- Free half of a robot arm, between an elbow and a ball joint under a moving plate.
- Datum: elbow axis = z; the ball's centre is at x 55, z 2.2. The lower link's face is at z −0.5.
- Elbow: a 13.6 mm bearing flange reaches z 0.3. A brass bush, 9.1 mm across with an 11.5 mm flange, runs from there to z 2.2. An M4 nut, 7 mm across flats, sits on it and must not turn.
- The lower link's lug, radius 7.1 to 8.5, reaches z 1.8. It must halt the elbow at 26° between the links, where it spans −60° to −30° from +x, and at 195°, where it spans 109° to 139°.
- Ball stud: M3, 7 mm long, its collar seated at x 45; it screws into a knurled brass insert, 4 × 12 mm.
- Push along the link: 63 N, at motor stall with the elbow 15° from straight.
- 1,500 needed yearly, for classrooms.

Both metal pieces are moulded into the link. The bush lets the nut clamp metal against the bearing, since nylon would creep, and the insert gives the steel stud a lasting thread. A side core holds the insert while the glass-filled nylon flows round it.

The link ends at x 45, under the stud's collar. A round boss, 7.2 mm across, surrounds the insert. Elsewhere triangular pockets 2.5 mm deep leave a skin of at least 1.5 mm; 63 N over its 17 × 1.5 mm is under 3 MPa in direct compression.

A groove round the elbow spans 199°, the lug's 30° plus the elbow's 169° of travel, and its ends are the two stops. It clears the lug by 0.3 mm beside and above.

The nut lies in a hexagonal pocket with about 0.1 mm of play at each flat, so one key tightens the joint. On the smooth face a low rib runs along the middle and forks at the stud's boss.

The part in FreeCAD (millimetres):

```python
"""Upper link."""

import math
import FreeCAD as App
import Part
from FreeCAD import Vector


def sin(angle):
    return math.sin(math.radians(angle))


ELBOW_SHUT, ELBOW_OPEN = 26, 195
DRAFT = 1
LINK_INSERT = (3, 4, 12, 9)
INSERT_GROOVE = (0.3, 1.5)
LINK_W, RIM, RIB, RIB_PITCH, RIB_START = 17, 1.3, 1, 9.8, 10.5
LOWER_V = -2.7
UPPER_V, UPPER_SIDE, UPPER_RIDGE, UPPER_POCKET, UPPER_L, UPPER_ROUND = -2.2, 4, 5.6, 2.5, 45, 7
STUD_BOSS_D, STUD_BOSS_L = 7.2, 15
SPINE_H, FORK_ANGLE, FORK_L = 0.6, 55, 6.5  # the rib along each smooth face; on the upper link it forks at the stud's boss, and rings the nut
LUG_R, LUG_H, LUG_FROM, LUG_SPAN = 7.1, 2.3, -124, 30  # the elbow's stop, on the rim of the lower link's hub: inner radius, height, angles
LUG_PLAY = 0.3  # beside and over it, in the upper link's groove
FLANGE_D = 13.6
FLANGE_T = 0.8
RACE_D = 9.1
NUT_AF, NUT_FLOOR = 7, 2.2  # ISO 10511 M4
RACE_Z = FLANGE_T - (UPPER_V - LOWER_V)  # the inner ring's face, in the upper link
BUSH_D = 11.5
BUSH_FLANGE = 0.9

Z = Vector(0, 0, 1)


def outline(*points):
    """A face through corners."""
    return Part.Face(Part.makePolygon([*points, points[0]]))


def turned(*points):
    """A profile of (r, z), revolved about z."""
    return outline(*[Vector(r, 0, z) for r, z in points]).revolve(Vector(0, 0, 0), Z, 360)


def along_u(points, u0, u1):
    """A prism along x with this section in (y, z)."""
    return outline(*[Vector(u0, y, z) for y, z in points]).extrude(Vector(u1 - u0, 0, 0))


def regular_polygon(flat, sides, centre, rotation=0):
    """A face with this radius to its flats, and a corner on +x before its rotation."""
    r = flat / math.cos(math.pi / sides)
    angles = [math.radians(rotation + 360 * i / sides) for i in range(sides)]
    return outline(*[centre + Vector(r * math.cos(a), r * math.sin(a), 0) for a in angles])


def insert_room(size):
    """What an insert takes up, down from its mouth on z = 0."""
    _, d, length, _ = size
    r, root, upper, lower = d / 2, d / 2 - INSERT_GROOVE[0], (INSERT_GROOVE[1] - length) / 2, (-INSERT_GROOVE[1] - length) / 2
    return turned((0, 0), (r, 0), (r, upper), (root, upper), (root, lower), (r, lower), (r, -length), (0, -length))


def roof(side, ridge):
    """Keeps a link's smooth face, which rises to a ridge."""
    fall = (ridge - side) / (LINK_W / 2)
    return along_u([(-12, -5), (12, -5), (12, ridge - 12 * fall), (0.4, ridge), (-0.4, ridge), (-12, ridge - 12 * fall)], -20, 80)


def lattice(field, start, step):
    """The triangular pockets that fall within the field."""
    rise = RIB_PITCH * sin(60)
    flat = rise / 3 - RIB / 2
    pockets = []
    for k in range(-1, 6):
        for side in (-1, 1):
            pockets.append(regular_polygon(flat, 3, Vector(start + step * k * RIB_PITCH, side * rise * 2 / 3, 0), -90 * side))
            pockets.append(regular_polygon(flat, 3, Vector(start + step * (k + 0.5) * RIB_PITCH, side * rise / 3, 0), 90 * side))
    faces = [f for pocket in pockets for f in pocket.common(field).Faces]
    return [f for f in faces if f.Area / f.OuterWire.Length > 0.33]


def stud_placement(x):
    """Turns z to point out of the link's end, on the stud's axis."""
    return App.Placement(Vector(x, 0, -UPPER_V), App.Rotation(Vector(0, 1, 0), 90))


def lug_groove():
    """In the upper link's ribbed face. Its ends are the elbow's two stops; it is open only toward the elbow's crook."""
    start, span = -(LUG_FROM + LUG_SPAN + 180 - ELBOW_SHUT), LUG_SPAN + ELBOW_OPEN - ELBOW_SHUT
    height = LUG_H - (UPPER_V - LOWER_V) + LUG_PLAY
    groove = Part.makeCylinder(LINK_W / 2 + LUG_PLAY, height, Vector(0, 0, 0), Z, span)
    groove = groove.rotated(Vector(0, 0, 0), Z, start)
    groove = groove.cut(Part.makeCylinder(LUG_R - LUG_PLAY, height))
    square = Part.makeBox(4.4, 2, height, Vector(0, LINK_W / 2 - 1, 0))  # squares off the rim where the groove leaves it
    return groove.fuse(square).removeSplitter()


def bush_room():
    under = NUT_FLOOR - BUSH_FLANGE
    return turned((0, RACE_Z), (RACE_D / 2, RACE_Z), (RACE_D / 2, under), (BUSH_D / 2, under), (BUSH_D / 2, NUT_FLOOR), (0, NUT_FLOOR))


def upper_plan(inset):
    half, end, r = LINK_W / 2 - inset, UPPER_L - inset, UPPER_ROUND - inset
    c = r * (1 - sin(45))
    a, b = Vector(0, -half, 0), Vector(end - r, -half, 0)
    d, e = Vector(end, r - half, 0), Vector(end, half - r, 0)
    f, g = Vector(end - r, half, 0), Vector(0, half, 0)
    curves = [
        Part.LineSegment(a, b),
        Part.Arc(b, Vector(end - c, c - half, 0), d),
        Part.LineSegment(d, e),
        Part.Arc(e, Vector(end - c, half - c, 0), f),
        Part.LineSegment(f, g),
        Part.Arc(g, Vector(-half, 0, 0), a),
    ]
    return Part.Face(Part.Wire([curve.toShape() for curve in curves]))


def upper_blank(height):
    """The upper link's plan, raised with draft."""
    half, lean = LINK_W / 2, height * math.tan(math.radians(DRAFT))
    x, y = UPPER_L - UPPER_ROUND, half - UPPER_ROUND  # the centres of the round corners
    hub = Part.makeCone(half, half - lean, height, Vector(0, 0, 0), Z, 180).rotated(Vector(0, 0, 0), Z, 90)
    bar = along_u([(-half, 0), (half, 0), (half - lean, height), (lean - half, height)], 0, x)
    tip = outline(Vector(x, -y, 0), Vector(UPPER_L, -y, 0), Vector(UPPER_L - lean, -y, height), Vector(x, -y, height))
    tip = tip.extrude(Vector(0, 2 * y, 0))
    corners = []
    for side, turn in ((1, 0), (-1, -90)):
        centre = Vector(x, side * y, 0)
        corner = Part.makeCone(UPPER_ROUND, UPPER_ROUND - lean, height, centre, Z, 90)
        corners.append(corner.rotated(centre, Z, turn))
    return bar.multiFuse([hub, tip, *corners]).removeSplitter()


def make_upper_link():
    field = upper_plan(RIM).cut(Part.Face(Part.Wire(Part.Circle(Vector(0, 0, 0), Z, LINK_W / 2 - 0.3).toShape())))

    base = UPPER_SIDE - 0.5
    spine = Part.makeBox(UPPER_L - 1, RIB, UPPER_RIDGE, Vector(0, -RIB / 2, base))
    ring = regular_polygon(NUT_AF / 2 + 0.16 + RIB, 6, Vector(0, 0, base)).extrude(Vector(0, 0, UPPER_RIDGE))
    fork_x = UPPER_L - STUD_BOSS_L
    fork = Part.makeBox(FORK_L, RIB, UPPER_RIDGE, Vector(fork_x, -RIB / 2, base))
    forks = [fork.rotated(Vector(fork_x, 0, 0), Z, side * FORK_ANGLE) for side in (-1, 1)]
    spine = spine.multiFuse([ring, *forks]).removeSplitter()
    spine = spine.common(roof(UPPER_SIDE + SPINE_H, UPPER_RIDGE + SPINE_H))

    link = upper_blank(UPPER_RIDGE + 2).common(roof(UPPER_SIDE, UPPER_RIDGE))
    link = link.fuse(spine).removeSplitter()
    link = link.cut([f.extrude(Vector(0, 0, UPPER_POCKET)) for f in lattice(field, RIB_START, 1)])

    boss = turned((0, 0), (STUD_BOSS_D / 2 - 1, 0), (STUD_BOSS_D / 2, -1.2), (STUD_BOSS_D / 2, 2 - STUD_BOSS_L), (STUD_BOSS_D / 2 - 1.5, -STUD_BOSS_L), (0, -STUD_BOSS_L))
    boss.Placement = stud_placement(UPPER_L - 0.15)
    link = link.fuse(boss).removeSplitter()

    stud_room = insert_room(LINK_INSERT)
    stud_room.Placement = stud_placement(UPPER_L)  # the mouth of the upper link's insert
    link = link.cut(stud_room).cut(lug_groove())
    link = link.cut(Part.makeCone(FLANGE_D / 2 + 0.4, FLANGE_D / 2 + 0.3, RACE_Z + 0.3))  # clears the bearing's flange

    top, flat = UPPER_RIDGE + 1, NUT_AF / 2 + 0.16
    lean = (top - NUT_FLOOR) * math.tan(math.radians(DRAFT))
    mouth = regular_polygon(flat, 6, Vector(0, 0, top)).OuterWire
    floor = regular_polygon(flat - lean, 6, Vector(0, 0, NUT_FLOOR)).OuterWire
    link = link.cut(Part.makeLoft([floor, mouth], True, True))
    return link.cut(bush_room()).removeSplitter()


result = make_upper_link()
Part.show(result)
```
